A 3.4 kg quadcopter lands on four feet, one under each motor, and this one protects the arm's end on two of its corners (6,000 a year). From the motor axis, with x outward and z up from the arm's underside, the 6 mm thick arm end has corners at (-19, -7.5), (-5, -14.2), (13, -13), (14.2, 5), (23.5, 13.4), (3, 16.6), (-10, 11.5) and (-18, 7.5), rounded by 10, 14, 11, 7, 1.2, 36, 8 and 10 mm. Four M3 x 12 button screws on a 19 mm circle at 45 degrees come up through foot and arm into the motor, where they must stop short of a winding 4.5 mm above the arm's top; grass and tarmac wear the underside, and the screws must stay tight.

Soft feet and tight screws don't go together, since rubbery plastic creeps under a screw head. I mould the guard in TPU for the landings and leave 4.3 mm holes that grip 4.5 mm metal spacers, 2.5 mm long. The screws seat on those. A 12 mm screw then reaches 12 - 2.5 - 6 = 3.5 mm above the arm, 1 mm short of the winding. The floor around each spacer is 2.8 mm thick, so the heads also nip the guard by 0.3 mm.

A 1.2 mm wall follows the arm's outline up to 5.7 mm, just below its top face, and is cut off square 15 mm behind the axis. Below, a dome goes down to 9 mm. The heads sit in 6.3 mm bores more than 4 mm above the ground, away from wear. A tapered pocket 5 mm deep thins the dome's middle, which would otherwise sink as it cools.

CAD program (build123d, mm):

```python
"""Tip guard A."""

import math
from functools import cache
from build123d import *

ARM_W = 15
MOTOR_PCD = 19
MOTOR_PAD = [(-19, -ARM_W / 2, 10), (-5, -14.2, 14), (13, -13, 11), (14.2, 5, 7), (23.5, 13.4, 1.2), (3, 16.6, 36), (-10, 11.5, 8), (-18, ARM_W / 2, 10)]
GUARD_WALL, GUARD_END, GUARD_LIP, GUARD_H = 1.2, -15, 1, 5.7
SPACER_D, SPACER_L, SPACER_GRIP = 4.5, 2.5, 0.2  # the motor screws seat on these, 1 mm short of the winding
GUARD_FLOOR = SPACER_L + 0.3  # nipped by the rims of the screws' heads
GUARD_DOME = [(-GUARD_LIP, 1), (-4.4, 0.72), (-7.4, 0.4), (-9, 0.12)]  # height, size
GUARD_BORE_D, GUARD_POCKET_D, GUARD_POCKET_H = 6.3, 9, 5


def outline(corners):
    """A face inside straight sides and rounded corners."""
    with BuildSketch() as face:
        with BuildLine():
            FilletPolyline(*[c[:2] for c in corners], radius=[c[2] if len(c) > 2 else 0 for c in corners], close=True)
        make_face()
    return face.sketch


MOTOR_HOLES = [(MOTOR_PCD / 2 * math.cos(a), MOTOR_PCD / 2 * math.sin(a)) for a in (math.radians(45 + 90 * k) for k in range(4))]


def guard_plan(grow, z, size=1.0, end=GUARD_END):
    """The motor pad's outline, grown all round and cut off square across the arm."""
    stub = [(-30, ARM_W / 2), (-30, -ARM_W / 2)]
    with BuildSketch() as plan:
        add(outline(MOTOR_PAD + stub))
        if grow:
            offset(amount=grow, kind=Kind.INTERSECTION)
        split(bisect_by=Plane.YZ.offset(end))
    return Plane.XY.offset(z) * plan.sketch.face().transform_geometry(Matrix([[size, 0, 0, 0], [0, size, 0, 0], [0, 0, size, 0], [0, 0, 0, 1]]))


@cache
def make_tip_guard_a():
    """z = 0 is the underside of the arm."""
    draft = 0.1
    with BuildPart() as guard:
        loft([guard_plan(GUARD_WALL, z, size) for z, size in GUARD_DOME])
        loft([guard_plan(GUARD_WALL, -GUARD_LIP), guard_plan(GUARD_WALL - draft, GUARD_H, end=GUARD_END + draft)], ruled=True)
        loft([guard_plan(0, 0, end=GUARD_END - 0.5), guard_plan(draft, GUARD_H + 0.5, end=GUARD_END - 0.5)], ruled=True, mode=Mode.SUBTRACT)
        with BuildSketch():
            Circle(GUARD_POCKET_D / 2)
        extrude(amount=-GUARD_POCKET_H, taper=2, mode=Mode.SUBTRACT)
        with Locations(Plane.XY.offset(GUARD_DOME[-1][0]).rotated((180, 0, 0))):
            with Locations(*MOTOR_HOLES):
                CounterBoreHole((SPACER_D - SPACER_GRIP) / 2, GUARD_BORE_D / 2, -GUARD_DOME[-1][0] - GUARD_FLOOR, depth=-GUARD_DOME[-1][0])
    return guard.part


result = make_tip_guard_a()
```
